- Body of a strap clutch on a wearer's back. Datum: centre of the mounting face; u toward the spine, v up the strap, w outward.
- Webbing 50 × 1.5 mm runs along v and pulls 400 N downward.
- Cam, 50.6 wide, pivots at v 5, w 14. Shut, its lobe reaches 9.2 below the pivot, must leave the webbing 1.3, and presses 1,140 N at v 7.3. Open, the strap must stay off its teeth.
- Two bushes: 7.03 outside, 5.8 long, inner flanges 0.6 thick.
- Slip pad 51 × 14 × 1.5, corner radius 3.5, flush under the lobe.
- Four M3 screws from behind at u ±29, v ±12, reaching in 5.3.
- Spine side (v, w): 2 mm pins at (−9.9, 10.7) and (18.5, 12.5); M2 cover screws at (−12, 15.5) and (14.5, 13.5).
- Outer side: 1.3 mm cord leaves at (−16.8, 6.3).
- Sweat; 10 a year.

The squeeze tries to spread floor and pivot apart, so floor and both cheeks are one piece, milled from aluminium 6061-T6 and anodised against sweat.

The pivot height fixes the floor: 14 − 9.2 − 1.3 = 3.5 mm. Carried between the two bushes, and not counting the strip under the pad, 1,140 N bends it to about 160 MPa, against some 275 MPa yield. The slot leaves the webbing 1 mm a side, and the cam 0.1 mm to each bush flange.

The cheeks are 6 mm thick. That holds the bushes' full length and leaves 1.5 mm of wall beside each M3 thread. The frame is 64 × 44 mm and 21 mm high.

Two lips reach 3 mm into the slot, 2 mm above the floor. They keep the running strap down when the cam is open. Pin holes are 1.98 mm for a press fit. The outer cheek's exposed edges have a 2 mm radius, since clothes and hands brush over them. Two shallow grooves cross the floor.

The model, in FreeCAD:

```python
"""Right clutch frame. x points away from the spine, so x = -u; y is v and z is w."""

import math

import FreeCAD as App
import Part
from FreeCAD import Vector

RIGHT = 1
FRAME_W, FRAME_L, FRAME_H, SLOT_W, FLOOR = 64, 44, 21, 52, 3.5      # the slot takes 50 mm webbing
NOSE_R, HEEL_R, CHEEK_R = 12, 5, 2
FLOOR_GROOVES, FLOOR_GROOVE_L, FLOOR_GROOVE_DEPTH = (-18, 18), 42, 1
SLIP_PAD = (51, 14, 1.5)
SLIP_PAD_R = 3.5
LIP_V, LIP_L, LIP_REACH, LIP_R, LIP_GAP, LIP_T = -8, 13, 3, 3.5, 2, 2      # they keep the running strap off the teeth
MOUNT_HOLES = [(u, v) for u in (-29, 29) for v in (-12, 12)]
MOUNT_THREAD = 6.5
MOUNT_DRILL = 8.5
PIVOT_V = 5
PIVOT_W = 14
SEAT_D = 7
CAM_OPENS = 30
LOBE_OFFSET = 2.3
TAIL_UNDER = 5.6
PIN_D = 2
PIN_HOLE = 1.98
STOP_ARM = 14.5
PULL_EYE = (-16.8, 6.3)
PULL_EYE_D = 2
POD_SCREWS = [(-12, 15.5), (14.5, 13.5)]
POD_DOWEL = (18.5, 12.5)
POD_THREAD = 6
X, Z = Vector(1, 0, 0), Vector(0, 0, 1)


def cheek_profile():
    x, v, h = -FRAME_W / 2, FRAME_L / 2, FRAME_H
    bulge = 1 - math.sqrt(0.5)
    heel_start, heel_end = Vector(x, -v, h - HEEL_R), Vector(x, -v + HEEL_R, h)
    heel_mid = Vector(x, -v + bulge * HEEL_R, h - bulge * HEEL_R)
    nose_start, nose_end = Vector(x, v - NOSE_R, h), Vector(x, v, h - NOSE_R)
    nose_mid = Vector(x, v - bulge * NOSE_R, h - bulge * NOSE_R)
    edges = [
        Part.LineSegment(Vector(x, -v, 0), heel_start).toShape(),
        Part.Arc(heel_start, heel_mid, heel_end).toShape(),
        Part.LineSegment(heel_end, nose_start).toShape(),
        Part.Arc(nose_start, nose_mid, nose_end).toShape(),
        Part.LineSegment(nose_end, Vector(x, v, 0)).toShape(),
        Part.LineSegment(Vector(x, v, 0), Vector(x, -v, 0)).toShape(),
    ]
    return Part.Face(Part.Wire(edges))


STOP_PIN = tuple(Vector(PIVOT_V, PIVOT_W, 0)
                 + App.Rotation(Z, CAM_OPENS).multVec(Vector(-STOP_ARM, TAIL_UNDER - PIN_D / 2, 0)))[:2]
SLIP_PAD_V = PIVOT_V + LOBE_OFFSET


def slip_pad():
    length, width, depth = SLIP_PAD
    pad = Part.makeBox(length, width, depth, Vector(-length / 2, SLIP_PAD_V - width / 2, FLOOR - depth))
    corners = [e for e in pad.Edges if abs(e.CenterOfMass.z - (FLOOR - depth / 2)) < 0.01]
    return pad.makeFillet(SLIP_PAD_R, corners)


def floor_groove(v):
    top, bottom = FLOOR_GROOVE_DEPTH, 0.05      # half widths
    depth = top - bottom
    x, z = FLOOR_GROOVE_L / 2, FLOOR - depth
    section = Part.makePolygon([
        Vector(-x, v - top, FLOOR),
        Vector(-x, v - bottom, z),
        Vector(-x, v + bottom, z),
        Vector(-x, v + top, FLOOR),
        Vector(-x, v - top, FLOOR),
    ])
    groove = Part.Face(section).extrude(Vector(FLOOR_GROOVE_L, 0, 0))
    half_cone = Part.makeCone(bottom, top, depth, Vector(0, 0, 0), Z, 180)
    ends = [half_cone.rotated(Vector(0, 0, 0), Z, -s * 90).translated(Vector(s * x, v, z)) for s in (-1, 1)]
    return groove.multiFuse(ends).removeSplitter()


side = RIGHT

frame = cheek_profile().extrude(Vector(FRAME_W, 0, 0))
outer_edges = [e for e in frame.Edges
               if side * e.CenterOfMass.x > FRAME_W / 2 - 0.01 and e.CenterOfMass.z > 1]
frame = frame.makeFillet(CHEEK_R, outer_edges)
frame = frame.cut(Part.makeBox(SLOT_W, FRAME_L, FRAME_H, Vector(-SLOT_W / 2, -FRAME_L / 2, FLOOR)))

lips = []
for s in (-1, 1):
    z = FLOOR + LIP_GAP
    lip = Part.makeBox(LIP_REACH, LIP_L - 1, LIP_T,
                       Vector(s * (SLOT_W - LIP_REACH) / 2 - LIP_REACH / 2, LIP_V - (LIP_L - 1) / 2, z))
    for end in (-1, 1):
        center = Vector(s * (SLOT_W / 2 - LIP_R), LIP_V + end * LIP_L / 2, z - 1)
        lip = lip.cut(Part.makeCylinder(LIP_R, LIP_T + 2, center))
    lips.append(lip)
frame = frame.multiFuse(lips).removeSplitter()

for v in FLOOR_GROOVES:
    frame = frame.cut(floor_groove(v))
frame = frame.cut(slip_pad())

cheek_t = (FRAME_W - SLOT_W) / 2
holes = [Part.makeCylinder(SEAT_D / 2, FRAME_W, Vector(-FRAME_W / 2, PIVOT_V, PIVOT_W), X)]
for v, w in (STOP_PIN, POD_DOWEL):
    holes.append(Part.makeCylinder(PIN_HOLE / 2, cheek_t, Vector(-side * FRAME_W / 2, v, w), X * side))
holes.append(Part.makeCylinder(PULL_EYE_D / 2, cheek_t, Vector(side * FRAME_W / 2, *PULL_EYE), X * -side))
for u, v in MOUNT_HOLES:      # M3
    holes.append(Part.makeCylinder(1.5, MOUNT_THREAD, Vector(u, v, 0)))
    holes.append(Part.makeCylinder(1.25, MOUNT_DRILL, Vector(u, v, 0)))
for v, w in POD_SCREWS:      # M2
    holes.append(Part.makeCylinder(1, POD_THREAD, Vector(-side * FRAME_W / 2, v, w), X * side))
for hole in holes:
    frame = frame.cut(hole)

result = frame.removeSplitter()
Part.show(result)
```
